A welding robot's torch cable passes through the hollow drive that rolls the forearm. Inside that drive a shaft spins at up to 3,600 rpm. The cable must never touch it, and grease must not reach the cable.

Positions are along the roll axis, from the floor of the spool's bore, rearward.
- Spool (aluminium, turns with the forearm): 35 mm bore, 20 mm deep. Its cable way is 32 mm, flared to 33.6 mm at the bore's floor.
- Spinning shaft and pulley: 37 mm bore, from 22 to 95 mm.
- Lip seal 35 × 45 × 5 mm in a fixed cover, from 106 to 111 mm. The cover, with its seal, is pushed on over the part from the rear.
- The cable is 22 mm thick; its plug is 28 mm and is pulled through at service.
- Motion: ±190° at up to 430°/s.
- 500 a year.

Between a 28 mm plug and a 37 mm spinning bore there is room for only a thin wall. The part is a steel tube, 35 mm outside and 31 mm inside. That leaves 1 mm to the spinning shaft and 1.5 mm round the plug. C45 precision tube gives a 2 mm wall that stays straight, and most of it only needs turning. Turning leaves a fine spiral, which can pump grease past a seal lip, so from 104 to 111 mm the outside is plunge-ground to Ra 0.2 to 0.8 µm.

It is 114 mm long. The first 20 mm are 0.08 mm oversize and press into the spool, which holds the tube and closes the joint. A short cone leads from there down to 35 mm.

The rear end tapers to 33 mm over 2.3 mm and ends in a 0.3 mm chamfer, so the seal's lip climbs on without folding. A longer taper would leave a sharp rim on so thin a wall. The front bore is flared to 33.6 mm, to match the spool. A 0.3 mm chamfer there would open its mouth further, to 34.2 mm, which would bare the spool's edge by 0.3 mm and leave the tube a rim only 0.14 mm wide. So the mouth has no inner chamfer: the rim is 0.44 mm wide, the two bores match, and the plug meets no edge.

The model, in FreeCAD:

```python
"""Guard tube. The roll axis is y, which points rearward; the floor of the spool's bore lies at y = -144."""

import FreeCAD as App
import Part
from FreeCAD import Vector

NOSE_LENGTH = 2.6  # the cone on a shaft that enters a lip seal
BELT_COVER_BACK = -38
J4_OUTPUT = -127
GUARD_SEAL = (35, 45, 5)
GUARD_START, GUARD_MOUTH = J4_OUTPUT - 17, 33.6  # where guard tube and spool meet, both bores are flared, so that the torch cable slides over no edge
GUARD_DROP = 2  # the seal's cone on the thin guard tube ends in a blunt rim

d = GUARD_SEAL[0]
end = BELT_COVER_BACK + 8
first = 0.3  # lead-in on each outer corner

# The corners (diameter, level) along the outside and the bore
outside = [
    (d + 0.08 - 2 * first, GUARD_START),
    (d + 0.08, GUARD_START + first),
    (d + 0.08, J4_OUTPUT + 3),
    (d, J4_OUTPUT + 5),
    (d, end - NOSE_LENGTH),
    (d - GUARD_DROP, end - first),
    (d - GUARD_DROP - 2 * first, end),
]
inside = [
    (GUARD_MOUTH, GUARD_START),  # the mouth gets no chamfer
    (31, GUARD_START + 8),
    (31, end - first),
    (31 + 2 * first, end),
]

points = [Vector(0, level, diameter / 2) for diameter, level in inside + outside[::-1]]
section = Part.Face(Part.makePolygon(points + points[:1]))

result = section.revolve(Vector(0, 0, 0), Vector(0, 1, 0), 360)
Part.show(result)
```
